A drone's propeller is pushed into a hub on its motor and twisted; this part locks it there. Heights are from the motor's top face, on the rotor's axis.
- The hub has a 25 mm bore and a ceiling at 12 mm. Two 7.2 mm columns stand 21 mm apart along y. Slots along x, 8.4 mm wide at the foot and 7.1 mm at the top, let fingers in.
- The propeller's 10 mm stem ends at 9.3 mm. Its two lugs, 4 mm wide, reach 9 mm out and lie between 9.3 and 12 mm. They enter along x and lock 57.5 degrees clockwise, seen from above, against the columns.
- A spring 9 mm across, 14 mm long when free and of 1.2 N/mm, stands on the motor inside a ring of 13 mm bore.
- The part must stop the lugs from turning back, hold them up without play, and free them when pressed from both sides.
- Sea water and sand get in.
- 4,000 a year.

The columns already take the driving torque, so the latch only has to block the way back. It is moulded in acetal, which slides in the hub without grease and doesn't swell much in water.

A 1.5 mm plate lies under the stem and carries two keys, 2.4 mm high. They fill the way by which the lugs came, with 0.15 mm of clearance beside each lug. The spring is compressed by 6.2 mm and presses plate, stem and lugs upward with about 7.5 N, which takes out the play.

Two buttons, 7 mm wide, stand about 1 mm out of the hub. A sleeve under the plate guides the spring and lands on the motor after 3.1 mm. That is more than the keys' height, so they clear the lugs before the travel ends. The plate is 13.4 mm wide to pass between the columns.

The part in OpenSCAD (millimetres):

```openscad
// Latch CCW. Its two keys rise behind the lugs once these are twisted home.

$fn = 96;

SIDES = [-1, 1];
WALL = 2;
DRAFT = 0.6;
HUB_D = 29;
HUB_H = 15;
HUB_TOP = 3;
HUB_PCD = 21;
HUB_COLUMN = 7.2;
BUTTON_W = 7;
BUTTON_L = 4;
BUTTON_CORNER = 1.6;
BUTTON_FILLET = 1.3;
BUTTON_DRAFT = 1;
STEM_D = 10;
LUG_T = 2.7;
LATCH_T = 1.5;
LATCH_TRAVEL = 3.1;
PLAY = 0.15;
LATCH_SPRING_D = 9;
LUGS = [[4, 57.5], [6, 51.5]];  // for spin 1 and -1: width, locking turn; neither passes the other's notch
eps = 0.1;

CEILING = HUB_H - HUB_TOP;
LUG_LOW = CEILING - LUG_T;  // the spring presses the latch on the stem, and so the lugs on the ceiling, with about 7.5 N
LATCH_LOW = LUG_LOW - LATCH_T;
spin = 1;

lug = spin == 1 ? LUGS[0] : LUGS[1];
width = lug[0];
turn = lug[1];

module wings() {
    intersection() {
        circle(HUB_D / 2 - WALL - 0.4);
        square([HUB_D, HUB_PCD - HUB_COLUMN - 0.4], center = true);
    }
}

// Half the section of a button's corner, from the waist to a rounded end at height h
module corner_profile(h, steps = 16) {
    r = BUTTON_FILLET;
    x = BUTTON_CORNER - (h - r) * tan(BUTTON_DRAFT) - r / cos(BUTTON_DRAFT);
    polygon(concat(
        [[0, 0], [BUTTON_CORNER, 0]],
        [for (i = [0:steps])
            let (a = BUTTON_DRAFT + (90 - BUTTON_DRAFT) * i / steps)
            [x + r * cos(a), h - r + r * sin(a)]],
        [[0, h]]
    ));
}

module button() {
    translate([0, 0, LATCH_LOW])
        hull()
            for (x = SIDES, y = SIDES)
                translate([x * (BUTTON_L / 2 - BUTTON_CORNER), y * (BUTTON_W / 2 - BUTTON_CORNER), 0])
                    rotate_extrude() {
                        corner_profile(CEILING - LATCH_LOW - 0.5);
                        mirror([0, 1]) corner_profile(2.6);
                    }
}

module keys() {
    difference() {
        wings();
        circle(STEM_D / 2 + 2 * PLAY);
        rotate(-spin * turn)
            square([HUB_D, width + 2 * PLAY], center = true);
        for (side = SIDES) {
            translate([spin * side * 2, side * STEM_D])
                square([9, 2 * STEM_D - BUTTON_W], center = true);
            translate([-spin * side * 2, side * STEM_D])
                square([3, 2 * STEM_D], center = true);
        }
    }
}

// guides the spring and ends the travel
module spring_guide() {
    outer = (LATCH_SPRING_D + 3.4) / 2;
    inner = (LATCH_SPRING_D + 0.5) / 2;
    widening = (LATCH_LOW - LATCH_TRAVEL) * tan(DRAFT);
    rotate_extrude()
        polygon([
            [inner + widening, LATCH_TRAVEL],
            [outer, LATCH_TRAVEL],
            [outer + widening, LATCH_LOW],
            [outer + widening, LATCH_LOW + eps],
            [inner, LATCH_LOW + eps],
            [inner, LATCH_LOW]
        ]);
}

union() {
    translate([0, 0, LATCH_LOW]) {
        linear_extrude(LATCH_T) wings();
        linear_extrude(LATCH_T + LUG_T - 0.3) keys();
    }
    for (side = SIDES)
        translate([side * (HUB_D - 2) / 2, 0, 0])
            button();
    spring_guide();
}
```
